An encoder's glass disc has to be carried on the rear end of a motor shaft. Datum: the rear face of the rear bearing; distances run backward from it.

- Shaft: 6 h6 stub ending at 3.86 mm, with a tapped M3 hole on the axis. The screw's head is 5.6 × 2.4 mm.
- The part also clamps the bearing's inner ring, 8 to 12.5 mm across.
- Disc: 10 mm bore, 30 mm outside, 1 mm thick, front face at 6.86 mm, bonded. It is shifted under a microscope until its track is centred, then cured.
- A circuit board with an 11 mm hole starts at 9.76 mm. Through that hole the part must be turned to any angle on the shaft, with the screw slack, and then locked.
- Fixed parts leave a 19 mm diameter in front of the disc.
- Speed: up to 5,000 rpm.
- Quantity: 20,000 a year.

Since the disc runs only as flat as its seat, this is a turned part, in 6061 aluminium to keep the rotating mass low.

The 6 mm bore is 4.5 mm deep, 0.64 mm more than the stub needs. The screw therefore pulls the 10.4 mm nose against the bearing's inner ring and never against the shaft's end. Friction alone sets the angle, so any angle is possible.

An 18 mm flange, 2 mm thick, backs the glass. The pilot through the disc is 9.9 mm, which leaves 0.05 mm all round for centring. A small groove at its root lets the glass lie flat.

The screw head sinks into a 6.5 mm recess. Across the rear end runs a slot 1.5 mm wide and 1 mm deep. A hollow key turns the hub by this slot while a driver passes through the key to the screw. The hub ends at 9.06 mm, 0.7 mm short of the board.

The part in CadQuery (millimetres):

```python
"""Disc hub. Its nose, at z = 0, clamps the rear bearing's inner ring, and the hub runs backward from there, toward -z. A hollow key in its slot turns it to any angle while the screw is slack."""

import cadquery as cq

COVER_Z = -42.5  # a joint face of the motor's housing; like DISC_Z, it is counted from the motor's mounting face, with backward as minus
LEAD_IN = 0.3
CLEARANCE = {2: 2.4, 2.5: 2.9, 3: 3.4}
PROUD = 0.14  # the rear bearing stands out this far behind that joint face
REAR_BEARING_Z = COVER_Z - PROUD
HUB_D, HUB_BORE, HUB_BORE_H, HUB_FLANGE_D, HUB_FLANGE_T = 10.4, 6, 4.5, 18, 2
HUB_PILOT_D, HUB_PILOT_H, HUB_SEAT_H, HUB_RECESS_D = 9.9, 2.2, 6, 6.5  # the pilot leaves room to centre the disc by its track
HUB_RELIEF_W, HUB_RELIEF_H, HUB_SLOT_W, HUB_SLOT_H = 0.5, 0.25, 1.5, 1
DISC_Z = -49.5
HUB_L = REAR_BEARING_Z - DISC_Z + HUB_PILOT_H


def half_section(*points):
    """A closed outline of (radius, z) points, to be revolved."""
    return cq.Workplane("XZ").polyline(points).close()


face, pilot = DISC_Z - REAR_BEARING_Z, HUB_PILOT_D / 2
hub = half_section(
    (HUB_BORE / 2 + LEAD_IN, 0), (HUB_D / 2, 0), (HUB_D / 2, face + HUB_FLANGE_T), (HUB_FLANGE_D / 2, face + HUB_FLANGE_T), (HUB_FLANGE_D / 2, face),
    (pilot - HUB_RELIEF_H, face), (pilot - HUB_RELIEF_H, face - HUB_RELIEF_W), (pilot, face - HUB_RELIEF_W),  # lets the glass lie flat
    (pilot, LEAD_IN - HUB_L), (pilot - LEAD_IN, -HUB_L), (HUB_RECESS_D / 2, -HUB_L), (HUB_RECESS_D / 2, -HUB_SEAT_H), (CLEARANCE[3] / 2, -HUB_SEAT_H),
    (CLEARANCE[3] / 2, -HUB_BORE_H), (HUB_BORE / 2, -HUB_BORE_H), (HUB_BORE / 2, -LEAD_IN),
).revolve(360, (0, 0, 0), (0, 1, 0))
slot = cq.Workplane("XY", origin=(0, 0, -HUB_L)).box(HUB_D, HUB_SLOT_W, HUB_SLOT_H, centered=(True, True, False))

result = hub.cut(slot)
```
